A stack of eight prismatic battery cells has to be pressed together with about 1.5 kN between two metal end plates, and a springy pad at each end provides that force. Each pad fills a gap of nominally 3.5 mm between the plate's flat face, 174 × 125 mm, and the end cell's face, 173 × 125 mm with its lower edge level with the plate's; it must take up the scatter in the cells' thickness, stay in place on the upright plate while the stack is built, keep its spring with cells at up to 65 °C, and resist fire. The yearly need is 96,000.

The pad is a spring as wide as the cell, so it presses the whole face and not just a patch: 1500 N / (173 × 124 mm) = 0.07 MPa. Such a low pressure suits foam. I take a flame-retardant silicone foam, which keeps its spring at 65 °C.

At 5 mm thick it is squeezed by 1.5 mm, or 30%, in the 3.5 mm gap. That leaves travel for the cells' scatter: if the stack comes out 1 mm too long, each of the two pads gives another 0.5 mm and is squeezed by 40%. The force of 1.5 kN is an estimate, to be tested on the chosen foam.

The outline stops 0.5 mm short of the cell's upper and lower edges, and its corners have a radius of 2 mm. It is a plain shape without holes, so a steel-rule die cuts it from sheet. The sheet is self-adhesive, which holds the pad on the upright plate until the stack is pressed.

The part in CadQuery (millimetres):

```python
"""End pad."""

import cadquery as cq

CELL_W = 173
CELL_H = 125
PAD_T = 5

result = (
    cq.Workplane("XZ", origin=(0, 0, CELL_H / 2))
    .box(CELL_W, CELL_H - 1, PAD_T)
    .edges("|Y")
    .fillet(2)
)
```
